Front half of the housing round a holder arm's column, for an operating theatre; 60 a year. Origin: column axis at deck level, X forward, Y to the far side, Z up.

- Turns with the column, just above the fixed deck.
- Meets a seam rib with gaskets at X 4. The near side has no rib from Z 246.5 to 328.5; there, outside the shaft's opening, it meets the rear shell directly.
- Shoulder axis at X 18, Z 284, along Y. The arm's end, 47 mm in radius, swings outside Y -44 from 20° back to 90° forward. Its seal lip, 89.6 mm across, needs a flat face at Y -42, open inside for the shaft.
- Room inside for a 92 mm brake on that axis, from Y -28 to 0.
- Fixing: M3 into 7 mm posts, at X 14, Y ±61, Z 20 from the sides, and at X 37, Y -18, Z 59 and 177 from the front.
- Wiped with disinfectant; takes knocks only.

The skin runs from a round foot, 75 mm in radius, through a narrower neck to a head that comes forward again round the brake. With its inward screw pads it would need a complex mould, which 60 a year don't justify. I sinter it in PA12 with a 2 mm wall and paint it for wiping. It starts 1 mm above the deck.

The near side is stepped in to a flat at Y -42, with a 50 mm radius that leaves 3 mm round the swinging arm. The shaft's opening is 86 mm across, so the seal lip runs 1.8 mm outside its edge. Above the opening, where there is no rib, a 4 mm tongue reaches to the middle plane and meets the rear shell.

The posts stand well inside the skin. An 11 mm square pad reaches in to each, with a countersink at its foot and a 7.2 mm access hole, so short M3 screws do.

The model, in build123d:

```python
"""Front shell. The origin is on the column axis, 235 below the deck; X points up, Y forward and Z to the far side."""

import functools
import math
from bisect import bisect
from collections import namedtuple
from itertools import accumulate
from build123d import *

SHOULDER_X = 18
SHOULDER_Z = 519
WALL = 2
TABLE_TOP = 245
COLUMN_ROWS = [(236, -75, 75, -75, 75, (2, 2), 0), (285, -71, 73, -73, 73, (2.1, 2.05), 0), (340, -65, 67, -67, 68, (2.3, 2.3), -3),
               (395, -61, 60, -59, 63, (2.6, 3), -7), (440, -59, 56, -55, 60, (2.9, 3.6), -10), (472, -58, 56, -53, 60, (3.1, 4), -12),
               (488, -58, 66, -52, 62, (3.3, 4.5), -12), (503, -58, 73, -51, 63, (3.5, 5), -12), (515, -58, 75, -51, 63, (3.5, 5), -12)]
HEAD_R = 57
COLUMN_FACE = -42
OPENING_R = 43
SEAM = 8
RIB_ENDS = (SHOULDER_Z - 37.5, SHOULDER_Z + 44.5)
NEAR_CHEEK = (-38, -28)
SHELL_SCREWS = (294, 412)
POST_D = 7
POST_H = 15
POST_HOLE = 10
POST_REACH = 6.6
ARM_R = 47
PITCH = {2.5: 0.45, 3: 0.5, 4: 0.7, 5: 0.8, 6: 1, 8: 1.25, 10: 1.5}
CLEARANCE = {2.5: 2.9, 3: 3.4, 4: 4.5, 5: 5.5, 6: 6.6}
LEAD_IN = 0.4
UP = (0, 0, 1)
BELOW = (Align.CENTER, Align.CENTER, Align.MAX)
ABOVE = (Align.CENTER, Align.CENTER, Align.MIN)


def sin(degrees):
    return math.sin(math.radians(degrees))


def cos(degrees):
    return math.cos(math.radians(degrees))


def polar(radius, degrees, centre=(0, 0)):
    return centre[0] + radius * cos(degrees), centre[1] + radius * sin(degrees)


def heading(a, b):
    return math.degrees(math.atan2(b[1] - a[1], b[0] - a[0]))


COLUMN = Location(Plane((0, 0, 0), x_dir=(0, 0, 1), z_dir=(0, 1, 0)))
A2 = (SHOULDER_Z, SHOULDER_X)
ALONG = Rot(Y=90)
Holes = namedtuple("Holes", "kind d places depth through head", defaults=(False, None))


def drill(*groups):
    """Cuts the holes into the part in hand. Threads stand at their major diameter."""
    for holes in groups:
        d = CLEARANCE[holes.d] if holes.kind in ("clear", "sunk") else holes.d
        past = 0.5 * holes.through
        with Locations(*holes.places):
            Cylinder(d / 2, holes.depth + past, align=BELOW, mode=Mode.SUBTRACT)
            if holes.kind == "tapped" and not holes.through:
                Cylinder((d - PITCH[d]) / 2, holes.depth + 2 * PITCH[d], align=BELOW, mode=Mode.SUBTRACT)
            if holes.kind == "sunk":
                Cone(0, 1.12 * holes.d, 1.12 * holes.d, align=BELOW, mode=Mode.SUBTRACT)
            if holes.kind == "seat":
                Cone(d / 2, d / 2 + LEAD_IN, LEAD_IN, align=BELOW, mode=Mode.SUBTRACT)
            if holes.head:
                Cylinder(holes.head[0] / 2, holes.head[1], align=BELOW, mode=Mode.SUBTRACT)


def raise_to(sketch, z0, z1, mode=Mode.ADD):
    return extrude(Pos(Z=z0) * sketch, amount=abs(z1 - z0), dir=(0, 0, z1 - z0), mode=mode)


def belt(*circles):
    """The outline of a belt drawn anticlockwise round circles (x, y, radius)."""
    def normal(a, b):
        return heading(a, b) - math.degrees(math.acos((a[2] - b[2]) / math.dist(a[:2], b[:2])))
    edges = []
    for before, here, after in zip(circles[-1:] + circles[:-1], circles, circles[1:] + circles[:1]):
        on, off = normal(before, here), normal(here, after)
        off = on + (off - on) % 360
        edges.append(Edge.make_three_point_arc(*(polar(here[2], a, here) for a in (on, (on + off) / 2, off))))
        edges.append(Edge.make_line(polar(here[2], off, here), polar(after[2], off, after)))
    return Face(Wire(edges))


def window(x0, x1, y0, y1, radius):
    with BuildSketch(mode=Mode.PRIVATE) as opening:
        with Locations(((x0 + x1) / 2, (y0 + y1) / 2)):
            RectangleRounded(x1 - x0, y1 - y0, radius) if radius else Rectangle(x1 - x0, y1 - y0)
    return opening.sketch


def skin_section(x, y0, y1, z0, z1, n, mid, half_only):
    """The outline across X at x, y0 to y1 wide at height mid and z0 to z1 high; n says how full it is above and below."""
    y, half, edges = (y0 + y1) / 2, (y1 - y0) / 2, []
    for high, power in zip((z1 - mid, z0 - mid), n):
        if half_only and edges:
            edges.append(Edge.make_line((x, y0, mid), (x, y1, mid)))
            continue
        turns = [k * math.pi / 400 for k in range(401)]
        rise = [abs(math.sin(t)) ** (2 / power) if 0 < k < 400 else 0 for k, t in enumerate(turns)]
        fine = [Vector(x, y + half * math.copysign(abs(math.cos(t)) ** (2 / power), math.cos(t)), mid + high * r) for t, r in zip(turns, rise)]
        run = [0, *accumulate((b - a).length for a, b in zip(fine, fine[1:]))]
        spots = [(bisect(run, s := run[-1] * k / 12) - 1, s) for k in range(1, 12)]
        points = [fine[0], *(fine[i] + (fine[i + 1] - fine[i]) * ((s - run[i]) / (run[i + 1] - run[i])) for i, s in spots), fine[-1]]
        ways = [Vector(0, 0, way * high).normalized() * (run[-1] / 12) for way in (1, -1)]
        edges.append(Edge.make_spline(points, ways, parameters=list(range(13)), scale=False))
    return Wire(edges)


def rounded(row, depth):
    """Rows that close an end as a barrel about Z."""
    x, y0, y1, z0, z1, n, mid = row
    y, rows = (y0 + y1) / 2, []
    for f in (0.12, 0.2, 0.3, 0.4, 0.5, 0.6, 0.7, 0.8, 0.87, 0.93, 0.97, 0.99, 1):
        fz = 1 - (1 - f) ** 3 * 0.9
        rows.append((x + depth * (1 - math.sqrt(1 - f * f)), y + (y0 - y) * f, y + (y1 - y) * f, mid + (z0 - mid) * fz, mid + (z1 - mid) * fz, n, mid))
    return rows


def even(rows, count=40):
    """Rows at even steps, on curves that pass through the given ones and never overshoot them."""
    flat = [(*r[:5], *(r[5] if isinstance(r[5], tuple) else (r[5], r[5])), r[6]) for r in rows]
    gaps = [math.hypot(b[0] - a[0], max(abs(v - u) for u, v in zip(a[1:5], b[1:5]))) for a, b in zip(flat, flat[1:])]
    rates = [[(v - u) / h for u, v in zip(a, b)] for a, b, h in zip(flat, flat[1:], gaps)]
    slopes = [rates[0], *([2 * p * q / (p + q) if p * q > 0 else 0 for p, q in zip(a, b)] for a, b in zip(rates, rates[1:])), rates[-1]]
    out = []
    for i in range(count):
        s, k = i * sum(gaps) / (count - 1), 0
        while k < len(gaps) - 1 and s > gaps[k]:
            s, k = s - gaps[k], k + 1
        t, h = s / gaps[k], gaps[k]
        r = [(1 + 2 * t) * (1 - t) ** 2 * a + t * (1 - t) ** 2 * h * p + t * t * (3 - 2 * t) * b + t * t * (t - 1) * h * q
             for a, b, p, q in zip(flat[k], flat[k + 1], slopes[k], slopes[k + 1])]
        out.append((*r[:5], (r[5], r[6]), r[7]))
    return out


def skin(rows, wall=0.0, start=None, end=None, half_only=False):
    """A smooth solid along X through rows, or with wall the room inside it. start, end: the radius of a round end."""
    if wall:
        def slope(k, i):
            a, b = rows[max(k - 1, 0)], rows[min(k + 1, len(rows) - 1)]
            return (b[i] - a[i]) / (b[0] - a[0])
        rows = [(r[0], *(r[i] + wall * math.hypot(1, slope(k, i)) * (1 if i % 2 else -1) for i in range(1, 5)), *r[5:]) for k, r in enumerate(rows)]
    for way, radius in ((1, start), (-1, end)):
        first, rest = (rows[0], rows[1:]) if way > 0 else (rows[-1], rows[-2::-1])
        first = (first[0] + way * (wall if radius else -bool(wall)), *first[1:])
        rows = ((rounded(first, way * (radius - wall)) if radius else [first]) + rest)[::way]
    return Solid.make_loft([skin_section(*r[:6], r[6] - half_only * bool(wall), half_only) for r in even(rows)])


def cover(outside, room, posts, openings=()):
    """A shell between two skins, with a pad and a sunk hole for the screw of each post."""
    screws = [post_screw(post) for post in posts]
    with BuildPart(mode=Mode.PRIVATE) as hollow:
        add(room)
        with Locations(*[screw * Pos(Z=POST_D / 2 - 0.1 - POST_REACH) for screw in screws]):
            Box(11, 11, 45, align=ABOVE, mode=Mode.SUBTRACT)
    with BuildPart(mode=Mode.PRIVATE) as shell:
        add(outside)
        add([hollow.part, *openings], mode=Mode.SUBTRACT)
        with Locations(*[post * Pos(Z=-1) for post in posts]):
            Cylinder(POST_D / 2 + 0.2, POST_H + 1.3, align=ABOVE, mode=Mode.SUBTRACT)
        drill(Holes("sunk", 3, screws, POST_REACH - POST_D / 2, True))
        with Locations(*screws):
            Cylinder(3.6, 45, align=ABOVE, mode=Mode.SUBTRACT)
    return shell.part


def post(at, z, way, out=UP):
    """A cover post that stands at z, with its screw coming from the direction way."""
    return Pos(*at, z) * Rot(Z=way) * Rot(X=0 if out == UP else 180)


def post_screw(place):
    return place * Pos(POST_REACH, 0, POST_HOLE) * ALONG


FOOT_POSTS = [post((x, y), TABLE_TOP, math.copysign(90, y)) for x in (14, -14) for y in (-61, 61)]
CHEEK_POSTS = [post((z, x), NEAR_CHEEK[1], math.copysign(90, x)) for x in (37, -37) for z in SHELL_SCREWS]


@functools.cache
def column_skin(wall=0):
    with BuildPart(mode=Mode.PRIVATE) as column:
        add(skin([*COLUMN_ROWS, (SHOULDER_Z + HEAD_R, *COLUMN_ROWS[-1][1:])], wall, end=HEAD_R))
        cradle = ARM_R + 3 + wall                    # the side is stepped in where the upper arm swings
        swing = belt((*A2, cradle), (*polar(200, -55, A2), cradle), (*polar(200, 75, A2), cradle))
        raise_to(swing, COLUMN_FACE + wall, COLUMN_FACE - 30, Mode.SUBTRACT)
    return column.part


@functools.cache
def column_shell():
    opening = Solid.make_cylinder(OPENING_R, 7, Plane((*A2, COLUMN_FACE - 1)))
    return cover(column_skin(), column_skin(WALL), [COLUMN.inverse() * p for p in FOOT_POSTS] + CHEEK_POSTS, [opening])


side = 1

with BuildPart(mode=Mode.PRIVATE) as other_side:
    raise_to(window(0, 600, *sorted((side * SEAM / 2, -side * 100)), 0), -100, 100)
    raise_to(window(SHOULDER_Z, RIB_ENDS[1] - 0.1, *sorted((side * 0.05, side * 100)), 0), COLUMN_FACE - 1, 0, Mode.SUBTRACT)
with BuildPart() as half:
    add(column_shell())
    add(other_side.part, mode=Mode.SUBTRACT)

result = half.part
```
